Closes the outer end of a ball valve inside a hydraulic reservoir, and backs up the valve's spring. Depths run from the side face of the iron valve body, along the valve's axis:

- 12.8 mm seal recess, to 2.2
- M12 × 1 thread, to 10.5
- outer end of the loose valve seat, 8.5 mm outside and 6.2 mm inside, at 9.2; keep it in without crushing it
- outer side of the closed 4 mm ball, at 12.8
- spring on the ball: 3.0 mm inside, 3.4 mm outside, 4.5 mm fitted, its outer end at 9.0

The ball needs 1.2 mm of lift but must not crush the spring, which goes solid at about 1.6 mm. Oil behind the plug reaches 16 MPa. Outside, the reservoir's wall curves round at a 35 mm radius, centred 30 mm behind the face. Two per unit, 3,000 a year.

The inner face stops at 9.0 mm. That gives the spring its fitted length and leaves 0.2 mm to the valve seat, so the seat is held in but never squeezed.

A 1.5 mm pin runs on from that face, inside the spring. It stops the ball after 2.2 mm, when the spring is still 2.3 mm long.

Under the head a 10.4 mm neck carries a 10 × 1.5 O-ring in the recess, with 20% squeeze. At 16 MPa the oil pushes out with 129 mm² × 16 = 2.1 kN, which about 6 mm of M12 × 1 thread carries easily.

The head is 15 mm across and only 2.5 mm high, because the reservoir wall is close: its rim clears it by about 1.6 mm. A 1.5 mm slot drives it. The plug is turned from free-cutting steel, slotted and tumbled.

The part in FreeCAD (millimetres):

```python
"""Valve plug. z runs outward along the valve's axis from the middle of the valve body, whose side face lies at z = 30."""

import FreeCAD as App
import Part
from FreeCAD import Vector

CAP_D = 46
NECK_D = 10.4
NECK_L = 2.2
BODY_Y = 30
PUSH_PIN = 1.5
PLUG_Y = 21
PLUG_THREAD = 12
PLUG_HEAD = (15, 2.5)
PLUG_PIN = 1.6


def turned(profile):
    """A solid of revolution about z from (diameter, z) corners."""
    points = [Vector(d / 2, 0, z) for d, z in profile]
    face = Part.Face(Part.makePolygon(points + points[:1]))
    return face.revolve(Vector(0, 0, 0), Vector(0, 0, 1), 360)


PLUG = [(PUSH_PIN, PLUG_Y - PLUG_PIN), (PUSH_PIN, PLUG_Y), (PLUG_THREAD - 1.4, PLUG_Y), (PLUG_THREAD, PLUG_Y + 0.7), (PLUG_THREAD, BODY_Y - NECK_L),
        (NECK_D, BODY_Y - NECK_L), (NECK_D, BODY_Y), (PLUG_HEAD[0], BODY_Y), (PLUG_HEAD[0], BODY_Y + PLUG_HEAD[1])]
DRIVER_SLOT = (1.5, 1.5)  # width, depth


def bar_turned(profile):
    return turned([(0, profile[0][1]), *profile, (0, profile[-1][1])])


def slot(width, depth, z):
    return Part.makeBox(CAP_D, width, 2 * depth, Vector(-CAP_D / 2, -width / 2, z - depth))


plug = bar_turned(PLUG).cut(slot(*DRIVER_SLOT, PLUG[-1][1]))

result = plug
Part.show(result)
```
